- Swings a toy robot's left arm from a pin on the leg's lever, and lets the arm's wires through.
- Datum: shoulder axis, and x from the toy's mid-plane.
- Drive pin: 3 mm in diameter, from x = 19.6 to 21.7. It moves 7.9° each way on a 37.5 mm radius, about an axis 60 mm below and 5 mm behind the shoulder.
- Inner bearing: a torso rib from x = 18.3 to 19.7, bore 8.2 mm.
- Arm: an 8.2 mm bore from x = 29.1 to 35.2. At x = 33 its groove, 10.4 mm across, holds an O-ring of 7.5 × 1.5 mm. The arm must slip when a child poses it, at about 70 mN m.
- A guide rib stands at x = 22.1, 20 mm below the axis.
- Three 0.8 mm wires pass along the axis in a sleeve of 5.2 mm outside diameter, which must stay put.
- Quantity: 100,000 a year. It runs against ABS.

Acetal suits a part that slides on ABS at both ends and rubs on an O-ring. Hub and arm are one moulding.

The pin's distance from the shoulder changes from about 22.7 to 25 mm over a stroke, so it runs in a slot, 3.2 mm wide. The slot is closed at the bottom, and 1.8 mm of material stands each side of it. The arm's slip limits the force at the pin to 70 / 22.7 = 3.1 N, so a plate 1.8 mm thick is enough. It lies from x = 19.9 to 21.7, 0.4 mm from the guide rib, which keeps it on the pin.

The hub is 8 mm across at both ends. The inner end turns in the rib; the outer one squeezes the O-ring by 0.3 mm. Between them it is over 10 mm thick, and its shoulder stops 0.2 mm short of the arm.

The wire way is 5 mm at the outer end, where the sleeve is a push fit, and wider further in.

The model, in CadQuery:

```python
"""Left arm rocker."""

import math
import cadquery as cq

WALL = 1.5
RIB_DRAFT = 0.6
PLAY = 0.2  # on the diameter of moulded running fits
HIP = (5, 95)
CRANK_RISE, THROW = 18, 2.5
STRIDE = math.degrees(math.atan(THROW / CRANK_RISE))  # each hip swings this far either way
SHOULDER = (0, 155)
ROCKER_PIN_RISE = 37.5  # on the leg lever, over the hip; it swings the arm 12 degrees either way
SOCKET_X = 33.2
ROCKER_PIN_D = 3
LEVER_X, BAR = 17, 2.6  # inner face and thickness of its web
ROCKER_X, ROCKER_T = LEVER_X + BAR + 0.3, 1.8
ARM_X = SOCKET_X + 0.5
STUB_D = 8
WIRE_WAY_D = 5
FLANGE_X = (29.1, 31.4)
HUB_END = ARM_X + WALL


def rocker_pin(hand):
    """Where the leg lever's pin stands, from the shoulder's axis; the left leg is back, the right one forward."""
    lean = math.radians(hand * STRIDE)
    return HIP[0] - ROCKER_PIN_RISE * math.sin(lean) - SHOULDER[0], HIP[1] + ROCKER_PIN_RISE * math.cos(lean) - SHOULDER[1]


def turned(profile):
    """The profile (place along the axis, radius) turned about the x axis."""
    return cq.Workplane("XY").polyline(profile).close().revolve(360, (0, 0, 0), (1, 0, 0))


def make_left_arm_rocker():
    near, far = sorted(math.hypot(*rocker_pin(hand)) for hand in (1, -1))
    start, end = ROCKER_X - 2.2, HUB_END + 0.7

    web = (
        cq.Workplane("YZ", origin=(ROCKER_X, 0, 0))
        .polyline([(3.4, -far - 4), (3.6, -14), (5, 0), (-5, 0), (-3.6, -14), (-3.4, -far - 4)])
        .close()
        .extrude(ROCKER_T)
        .edges("|X").edges("<Z")
        .fillet(3)
    )

    hub = turned([
        (start, 0),
        (start, STUB_D / 2),
        (ROCKER_X, STUB_D / 2),
        (ROCKER_X, 5.4),
        (FLANGE_X[0] - 0.2, 5.2),
        (FLANGE_X[0] - 0.2, STUB_D / 2 + 0.03),
        (HUB_END, STUB_D / 2 - 0.03),
        (end, STUB_D / 2 - 0.4),
        (end, 0),
    ])

    wide = (WIRE_WAY_D + 0.35) / 2
    wire_way = turned([
        (start, 0),
        (start, wide + (FLANGE_X[1] - start) * math.tan(math.radians(RIB_DRAFT))),
        (FLANGE_X[1], wide),
        (FLANGE_X[1], WIRE_WAY_D / 2),
        (end, WIRE_WAY_D / 2),
        (end, 0),
    ])

    r = (ROCKER_PIN_D + PLAY) / 2
    top, bottom = 0.8 - near + r, -far - 0.4 - r
    pin_slot = (
        cq.Workplane("YZ", origin=(ROCKER_X, 0, (top + bottom) / 2))
        .rect(2 * r, top - bottom)
        .extrude(ROCKER_T)
        .edges("|X")
        .fillet(r - 0.05)
    )

    return web.union(hub).cut(wire_way).cut(pin_slot)


result = make_left_arm_rocker()
```
